One oval transformer round all three phases of a breaker senses earth faults. Its wound core needs a body that protects it and holds it to the tank wall.

- Datum: the wall's inner face and the middle phase's axis; x along the row of phases.
- Wound core: an oval ring on end centres at x = ±135, with end diameters of 78 mm inside and 114 mm outside, 40 mm deep.
- Three insulated bushing stubs, 64 mm in diameter, pass through at x = −135, 0 and 135.
- Four M6 studs stand on the wall at (±67.5, ±74). Their weld flanges are 13 mm across and 0.8 mm high; they may be 0.5 mm out of place.
- Two 3 mm terminal pins, 10 mm apart, leave the rim at the +x end, 55° up from the row and 17 mm from the wall. They reach 73 mm from that end's centre.
- Other parts begin 54 mm from the wall. It goes in through a 410 mm opening, then down between two stiffeners 397 mm apart.
- Dry insulating gas; shocks from 10,000 operations. 1,500 a year.

The shocks of switching must not shift the turns, so the case is no box with a cover: epoxy is cast under vacuum round the wound core and its pins. The vacuum draws the air out of the winding, and the resin bonds it into one block.

Between the core's 78 mm inside and the 64 mm stubs there are 7 mm a side. The resin takes 4 and leaves 3 clear. The same 4 mm covers the core all round, so the body is 392 × 122 mm and 48 mm deep. It passes the 410 mm opening, then the stiffeners with 2.5 mm to spare at each end, and stays 6 mm short of the parts in front.

Four lugs, 10 mm thick, grow from the long sides. Their 7.5 mm holes allow for the studs' scatter, and recesses 14 mm wide and 1 mm deep swallow the weld flanges, so the case lies flat on the wall. The pins stand about 12 mm out of the rim, which leaves room to solder. The front edges are rounded to 3 mm.

The part in build123d (millimetres):

```python
"""Earth fault CT case."""

import math
from build123d import *

def polar(r, angle):
    return Vector(r * math.cos(math.radians(angle)), r * math.sin(math.radians(angle)))


def heading(v):
    return math.degrees(math.atan2(v.Y, v.X))


def asind(x):
    return math.degrees(math.asin(x))


STUD_HOLE = {5: 6, 6: 7.5, 8: 9.5}  # with room for a weld stud's scatter
STUD_RECESS = 14
POLE_PITCH = 135
CT_CASE, CT_COIL, CT_CORE = (70, 122, 48), (78, 114, 40), (84, 108, 34)  # bore, outside, width
CT_LUG, CT_LUG_T = 74, 10
CT_PIN_D = 3
CT_PIN_L = 18
CT_PIN_SPAN = 10
CT_PIN_ANGLE = 55
CT_PIN_Z = 17
LOW = (Align.CENTER, Align.CENTER, Align.MIN)
CUT = Mode.SUBTRACT


def corners(w, h):
    return [Vector(s * w / 2, t * h / 2) for s in (-1, 1) for t in (-1, 1)]


def pair(at, span):
    return [at + Vector(s * span / 2, 0) for s in (-1, 1)]


def arm(p, r1, q, r2):
    """Adds two circles and their tangents to the open sketch."""
    p, q = Vector(p), Vector(q)
    way, lean = heading(q - p), 90 - asind((r1 - r2) / (q - p).length)
    a, b, c, d = p + polar(r1, way - lean), q + polar(r2, way - lean), q + polar(r2, way + lean), p + polar(r1, way + lean)
    add(Face(Wire([Edge.make_line(a, b), Edge.make_three_point_arc(b, q + polar(r2, way), c), Edge.make_line(c, d), Edge.make_three_point_arc(d, p - polar(r1, way), a)])))


def holes(d, *places):
    """Cuts round holes in the open sketch."""
    with Locations(*(places or [(0, 0)])):
        Circle(d / 2, mode=CUT)


def bore(d, z0, z1, *places):
    """Drills along z in the open part."""
    with Locations(*[Vector(p) + Vector(0, 0, min(z0, z1)) for p in places or [(0, 0)]]):
        Cylinder(d / 2, abs(z1 - z0), align=LOW, mode=CUT)


def make_ct_ring(size, span):
    """A ring of rectangular section; with a span it runs round all three phases."""
    inside, outside, width = size
    with BuildPart() as ring:
        with BuildSketch(Plane.XY.offset((CT_CASE[2] - width) / 2)):
            for d, mode in ((outside, Mode.ADD), (inside, CUT)):
                if span:
                    SlotCenterToCenter(span, d, mode=mode)
                else:
                    Circle(d / 2, mode=mode)
        extrude(amount=width)
    return ring.part


def ct_pins(span, r):
    """The places of the two terminals at a radius, their z outward."""
    middle = Pos(span / 2, 0, CT_PIN_Z) * Rot(0, 0, CT_PIN_ANGLE) * Plane.YZ.offset(r).location
    return [middle * Pos(p) for p in pair(Vector(), CT_PIN_SPAN)]


def ct_lugs(span):
    return corners(span / 2, 2 * CT_LUG) if span else [Vector(0, -CT_LUG), Vector(0, CT_LUG)]


span = 2 * POLE_PITCH

with BuildPart() as case:
    add(make_ct_ring(CT_CASE, span))
    with BuildSketch():
        for lug in ct_lugs(span):
            arm((lug.X, lug.Y * 0.72), 15, lug, 10)
        holes(STUD_HOLE[6], *ct_lugs(span))
    extrude(amount=CT_LUG_T)
    fillet(case.edges().group_by(Axis.Z)[-1], 3)
    add(make_ct_ring(CT_COIL, span), mode=CUT)
    bore(STUD_RECESS, 0, 1, *ct_lugs(span))
    with Locations(*ct_pins(span, CT_CORE[1] / 2 - 1)):
        Cylinder(CT_PIN_D / 2, 2 * CT_PIN_L, align=LOW, mode=CUT)

result = case.part
```
